Double-acting piston for a short gripper cylinder, 63 mm bore, 10 bar.

- Datum: inner face of the base cap, where the piston lands.
- Upper stop: a ring Ø18.6 to Ø28, 19.5 up. Round it the ceiling has a pocket, Ø62.4 and 3 deep. Stroke 6 mm.
- Air enters below through a 2.5 mm hole in the bore, centred 2 up, and above through the pocket.
- Stem: pilot Ø13.97, 2.5 long, end face 10.5 up with the piston down. An M6 button-head bolt from below (head Ø10.5 × 3.3) holds it over a sealing washer 11 × 1.
- It carries a seal 63 × 51 × 4, a slit guide ring 63 × 60 × 3 and a ring magnet 61 × 54 × 3, which switches outside must sense.
- Thrust 2,920 N down, 3,120 N up; side load at the guide ring about 0.8 kN.
- Yearly need: 600.

Stroke is what's left between the stops, so the piston measures 13.5 mm from stop face to stop face: 19.5 less 6. It is turned from 6061-T6 in two chuckings; rim, grooves and socket come from the same one, so they run true to each other.

The rim is Ø62.4, so only ring and seal touch the bore. A Ø26 hub, 2 high, lands on the cap and leaves room for air to get under the piston.

The magnet sits on top, centred by a thin crown. It stands 2.5 mm above the upper stop face and enters the ceiling's pocket with 0.5 to spare, so it costs no stroke.

The stem's pilot sits in a Ø14 socket, 3 deep. From below, the bolt's seat is 4.7 deep, which sinks washer and head 0.4 under the hub. That leaves a web of 5.8 mm to carry the pull, with an R0.8 corner where it would start to crack.

The model, in CadQuery:

```python
"""Piston."""

import cadquery as cq

STROKE = 6  # of the piston and of each jaw
EDGE = 0.3
LEAD = 0.5  # lead-in chamfers
CEILING_Z = 26.5  # the piston's upper stop, from the gripper's base
PISTON_Z = 7  # the cap's inner face, from the same base; the model itself starts at 0 on its lower stop face
PISTON_H = CEILING_Z - STROKE - PISTON_Z  # from stop face to stop face
PISTON_D, HUB_D, HUB_H, LAND = 62.4, 26, 2, 1.2  # only guide ring and seal touch the bore
RING_ROOT_D = 59.9
RING_GROOVE_W = 3.15
SEAL_ROOT_D = 51
SEAL_GROOVE_W = 4.15
RING_Z = HUB_H + LAND
SEAL_Z = RING_Z + RING_GROOVE_W + LAND
MAGNET_BORE = 54
MAGNET_Z = 13
GLUE_GAP = 0.2
CROWN_BORE, CROWN_Z = 50, 15.5  # the rim that centres the magnet
SOCKET_D, SOCKET_DEPTH = 14, 3
BOLT_HOLE_D = 6.6
BOLT_SEAT_D, BOLT_SEAT_DEPTH, BOLT_SEAT_CORNER = 13, 4.7, 0.8  # leaves a web of 5.8 under the socket

r, hub, socket, seat = PISTON_D / 2, HUB_D / 2, SOCKET_D / 2, BOLT_SEAT_D / 2
step, floor = (MAGNET_BORE - GLUE_GAP) / 2, PISTON_H - SOCKET_DEPTH

# Lower stop, grooves for guide ring and seal, magnet seat, upper stop, socket for the stem and seat of the bolt
piston = (
    cq.Workplane("XZ")
    .polyline([
        (seat, 0), (hub, 0), (hub, HUB_H), (r - LEAD, HUB_H), (r, HUB_H + LEAD),
        (r, RING_Z), (RING_ROOT_D / 2, RING_Z), (RING_ROOT_D / 2, RING_Z + RING_GROOVE_W), (r, RING_Z + RING_GROOVE_W),
        (r, SEAL_Z), (SEAL_ROOT_D / 2, SEAL_Z), (SEAL_ROOT_D / 2, SEAL_Z + SEAL_GROOVE_W), (r, SEAL_Z + SEAL_GROOVE_W),
        (r, MAGNET_Z - EDGE), (r - EDGE, MAGNET_Z), (step, MAGNET_Z), (step, CROWN_Z - LEAD), (step - LEAD, CROWN_Z),
        (CROWN_BORE / 2, CROWN_Z), (CROWN_BORE / 2, PISTON_H), (socket + LEAD, PISTON_H), (socket, PISTON_H - LEAD),
        (socket, floor), (BOLT_HOLE_D / 2, floor), (BOLT_HOLE_D / 2, BOLT_SEAT_DEPTH),
        (seat - BOLT_SEAT_CORNER, BOLT_SEAT_DEPTH),
    ])
    .tangentArcPoint((BOLT_SEAT_CORNER, -BOLT_SEAT_CORNER))
    .close()
    .revolve(360, (0, 0, 0), (0, 1, 0))
)

result = piston
```
